Beside a robot arm's tool flange sits a camera, and this part covers it against knocks and wiping. Take the flange's face as z = 0, with z toward the work and x toward the camera. The lens axis is at x = 85 mm. The camera's body is 29 mm square and its front ring 42 mm across, with a 46 mm bezel starting at z = 36.5; it is inserted from the front. An aluminium bracket, 36 mm wide, comes from the arm's side and spans z = −50 to −14 as far as x = 61. From there its shelf runs on to x = 110, with two M3 threads at y = ±11, z = −18. Two camera screws at x = 85, y = ±11 are driven from behind. The bracket carries the camera and its heat. Make 80 a year.

The bracket does the carrying, so this is only a shell. It needs a rounded shape with openings on several sides, and 80 a year won't pay for a mould. I print it in PA12 powder. The walls are 2.5 mm at the drawn sections, but between them the smooth loft bulges more inside than outside, which thins the sides to about 1.8 mm near z = −40. That still prints soundly and is enough for a cover that carries nothing.

The shell runs from z = −63 to 36 and is about 64 × 74 mm at its widest, tapering toward both ends. A 43 mm front opening lets the camera in, clears its ring by 0.5 mm all round, and is hidden by the bezel. The window for the bracket is 36.8 mm square, which gives 0.4 mm each side.

Inside the far wall a pad meets the bracket's end at x = 110. Two M3 screws pass through it, with their heads on 6.5 mm spot faces. Two 8 mm holes in the back admit the driver for the camera's screws and take standard plugs afterwards.

CAD program (build123d, mm):

```python
"""Camera housing. A cover only: it stands clear of the camera."""

from build123d import *

CAMERA_X = 85
BRACKET_W, BRACKET_Z, BRACKET_FOOT = 36, (-50, -14), 61
BRACKET_T = 8
BRACKET_END = 110
CAMERA_HOLES = 11
SHELL_SEAT = 115
CAMERA_ROWS = [(-63, 34, 44, 15), (-59, 50, 60, 21), (-50, 60, 70, 24), (-20, 62, 72, 24), (10, 58, 67, 23), (36, 52, 58, 21)]  # z, along x, along y, corner
DOWN = (Align.CENTER, Align.CENTER, Align.MAX)
CLEAR = {2: 2.4, 3: 3.4, 4: 4.5, 5: 5.5, 6: 6.6, 8: 9, 10: 11}
PLUG_HOLE = 8


def facing(point, way, x=None):
    """A place whose z points that way."""
    return Location(Plane(tuple(point), x_dir=x, z_dir=way))


def grid_of(size, z=0, way=1, centre=(0, 0)):
    corners = sorted({(a * size[0] / 2, b * size[1] / 2) for a in (-1, 1) for b in (-1, 1)})
    return [facing((centre[0] + x, centre[1] + y, z), (0, 0, way)) for x, y in corners]


def pierce(places, d, depth):
    """Round openings that are cut, cast or printed with the piece."""
    with Locations(*[p * Pos(0, 0, 1) for p in places]):
        Cylinder(d / 2, depth + 1, align=DOWN, mode=Mode.SUBTRACT)


def window(places, size, depth, corner=2):
    for place in places:
        with BuildSketch(Plane(place).offset(1)) as opening:
            RectangleRounded(*size, corner)
        extrude(opening.sketch, -depth - 1, mode=Mode.SUBTRACT)


def prism(points, plane, amount, corners=0, mode=Mode.ADD):
    with BuildSketch(plane) as outline:
        Polygon(*points, align=None)
        if corners:
            fillet(outline.vertices(), corners)
    extrude(outline.sketch, amount, dir=plane.z_dir, mode=mode)


def block(x, y, z, corner=0, mode=Mode.ADD):
    prism([(x[0], y[0]), (x[1], y[0]), (x[1], y[1]), (x[0], y[1])], Plane.XY.offset(z[0]), z[1] - z[0], corner, mode)


def both(half):
    return (-half, half)


def camera_loft(wall):
    with BuildPart() as body:
        for k, (z, x, y, corner) in enumerate(CAMERA_ROWS):
            with BuildSketch(Plane((CAMERA_X, 0, z + wall * (1 if k < 2 else -1 if k == len(CAMERA_ROWS) - 1 else 0)))):
                RectangleRounded(x - 2 * wall, y - 2 * wall, corner - wall)
        loft()
    return body.part


def back_screws(z, x=CAMERA_X, way=-1):
    return grid_of((0, 2 * CAMERA_HOLES), z, way, (x, 0))


def shell_screws(x):
    return [facing((x, y, BRACKET_Z[1] - BRACKET_T / 2), (1, 0, 0)) for y in both(CAMERA_HOLES)]


outside, inside, (top, seat) = camera_loft(0), camera_loft(2.5), BRACKET_Z
with BuildPart() as housing:
    add(outside)
    add(inside, mode=Mode.SUBTRACT)
    block((BRACKET_END, SHELL_SEAT - 0.5), both(CAMERA_HOLES + 4), (seat - BRACKET_T, seat))
    window([facing((BRACKET_FOOT, 0, (top + seat) / 2), (1, 0, 0), (0, 1, 0))], (BRACKET_W + 0.8, seat - top + 0.8), 10, 0.5)
    pierce(shell_screws(SHELL_SEAT + 2), 6.5, 2)
    pierce(shell_screws(SHELL_SEAT), CLEAR[3], SHELL_SEAT - BRACKET_END)
    pierce(back_screws(CAMERA_ROWS[0][0]), PLUG_HOLE, 6)  # for the driver
    pierce([Pos(CAMERA_X, 0, CAMERA_ROWS[-1][0])], 43, 4)

result = housing.part
```
